The moving half of a telescopic strut needs a rod that joins a ball nut to the upper joint and carries two guide rails and an encoder scale. Heights are from the nut's end.

- Nut: M18×1 nose, 7 mm long. Its 12 mm screw, with a 14.2 mm washer on the end, enters up to 286 mm.
- Upper joint: M16×1 spindle, 9.5 mm of thread and 12 mm deep in all.
- Rails on opposite sides: 7 mm wide, 320 mm long, seated 12 mm from the axis, with 21 M2 screws at 15 mm pitch from height 12.5.
- Scale, square to the rails: 10 × 1.5 × 300 mm, from height 15, underside 13.5 mm from the axis. The top 10 mm is bonded rigidly; the rest floats on 0.2 mm tape.
- Two 3 × 1 mm magnets at heights 16 and 306, 9 mm beside the scale's middle, 11 mm from the axis.
- Surrounding bore: 33 mm, with an 18.5 mm wide slot on each side for the rails, which stand out past it.
- Thrust 2,000 N, torque 0.64 N m. Vacuum. 120 a year.

Strength hardly matters here: 2,000 N on the smallest section, about 410 mm² at the nut's thread, make under 5 MPa. Room for the fittings sets the sizes.

A 15 mm bore passes the 14.2 mm washer and leaves 12 − 7.5 = 4.5 mm under the rail seats, enough for M2 threads 3.3 mm deep. Their core holes run on into the bore, so no gas is trapped, except at the top pair: at height 312.5 they end against the spindle's thread, so those two screws must be vented ones. The outside is 32 mm, 0.5 mm clear of the surrounding bore, and the 320 mm length gives the rails a full seat.

The rod is made from thick drawn tube of stainless 304, drilled out and tapped from both ends. Rail and scale grooves are milled along it, and the rail seats are ground last, because they guide the strut. Each rail groove is 7.3 mm wide, so the rail can be pushed against one ground flank. The scale's groove is 0.2 mm deeper up to height 305; the land above it is the scale's fixed point.

CAD program (CadQuery, mm):

```python
"""Rod."""

import cadquery as cq

CORE = {2: 1.6, 2.5: 2.05, 3: 2.5, 4: 3.3, 5: 4.2, 6: 5, 8: 6.8}  # tap drills
EDGE = 0.5
FINE_PITCH = 1
SET_SCREW = 3
NOSE_D = 18
NOSE_L = 7
ROD_D = 32
ROD_L = 320
ROD_BORE = 15
ROD_FLAT = 13
SPINDLE_THREAD = 16  # M16x1
ROD_IN = [(NOSE_D, 9), (NOSE_D - FINE_PITCH, 2), (ROD_BORE, ROD_L - 25), (SPINDLE_THREAD, 14)]
RAIL_W = 7
RAIL_PITCH = 15
RAIL_COUNT = 21
RAIL_SCREW = 2
RAIL_SEAT, RAIL_PLAY, RAIL_TAP_DEPTH = 12, 0.3, 3.3  # a rail lies against its groove's ground flank, at +x; the play is on the other side
RAIL_END = 12.5  # the first screw lies beyond the nut's thread
RAIL_HOLES = [RAIL_END + i * RAIL_PITCH for i in range(RAIL_COUNT)]
BAR_PLAY = 0.3
SCALE_SEAT = 13.5
SCALE_W = 10
SCALE_DATUM = 305
TAPE_T = 0.2
TAPE_CORNER = 4.2
MAGNET_HOLE = 3.1
MAGNET_X = 11
MAGNET_Y = -9
MAGNET_Z = (16, 306)


def facing(origin, normal, x_dir=(0, 0, 1)):
    """The plane of a side face; its x runs along the piece unless told otherwise."""
    return cq.Workplane(cq.Plane(origin, x_dir, normal))


def contour(steps, edge=EDGE, inside=False, z=0):
    """(r, z) along (diameter, length) steps, with every outer corner chamfered."""
    way, points = -1 if inside else 1, []
    for i, (d, length) in enumerate(steps):
        before, after = (min(edge, way * (d - steps[k][0]) / 2) if 0 <= k < len(steps) else edge for k in (i - 1, i + 1))
        points += [(d / 2 - way * before, z), (d / 2, z + before)] if before > 0 else [(d / 2, z)]
        z += length
        points += [(d / 2, z - after), (d / 2 - way * after, z)] if after > 0 else [(d / 2, z)]
    return [p for i, p in enumerate(points) if i == 0 or abs(p[0] - points[i - 1][0]) + abs(p[1] - points[i - 1][1]) > 1e-6]


def tape_bed():
    """In the floor of the scale's groove, from beyond the nut's end to the datum."""
    length = SCALE_DATUM + SCALE_W
    return (
        cq.Workplane()
        .box(TAPE_T, SCALE_W + BAR_PLAY, length)
        .edges("|X")
        .fillet(TAPE_CORNER)
        .translate((SCALE_SEAT - TAPE_T / 2, 0, SCALE_DATUM - length / 2))
    )


rod = (
    cq.Workplane("XZ")
    .polyline(contour([(ROD_D, ROD_L)]) + contour(ROD_IN, inside=True)[::-1])
    .close()
    .revolve(360, (0, 0), (0, 1))
)

for seat, width in ((ROD_FLAT, ROD_D), (RAIL_SEAT, RAIL_W + RAIL_PLAY)):
    rod = rod.cut(
        cq.Workplane()
        .pushPoints([(-RAIL_PLAY / 2, side * (seat + ROD_D / 2)) for side in (-1, 1)])
        .rect(width, ROD_D)
        .extrude(ROD_L)
    )
rod = rod.cut(
    cq.Workplane()
    .center(SCALE_SEAT + ROD_D / 2, 0)
    .rect(ROD_D, SCALE_W + BAR_PLAY)
    .extrude(ROD_L)
)

for side in (-1, 1):
    rod = (
        rod.copyWorkplane(facing((0, side * RAIL_SEAT, 0), (0, side, 0)))
        .pushPoints([(z, 0) for z in RAIL_HOLES])
        .cboreHole(CORE[RAIL_SCREW], RAIL_SCREW, RAIL_TAP_DEPTH, RAIL_SEAT)
    )

rod = rod.cut(tape_bed())

rod = (
    rod.copyWorkplane(facing((ROD_D / 2, MAGNET_Y, 0), (1, 0, 0)))
    .pushPoints([(z, 0) for z in MAGNET_Z])
    .hole(MAGNET_HOLE, ROD_D / 2 - MAGNET_X)
)

# locks the nut's nose
rod = (
    rod.copyWorkplane(facing((-ROD_D / 2, 0, 0), (-1, 0, 0)))
    .pushPoints([(NOSE_L / 2, 0)])
    .hole(SET_SCREW, ROD_D / 2)
)

result = rod
```
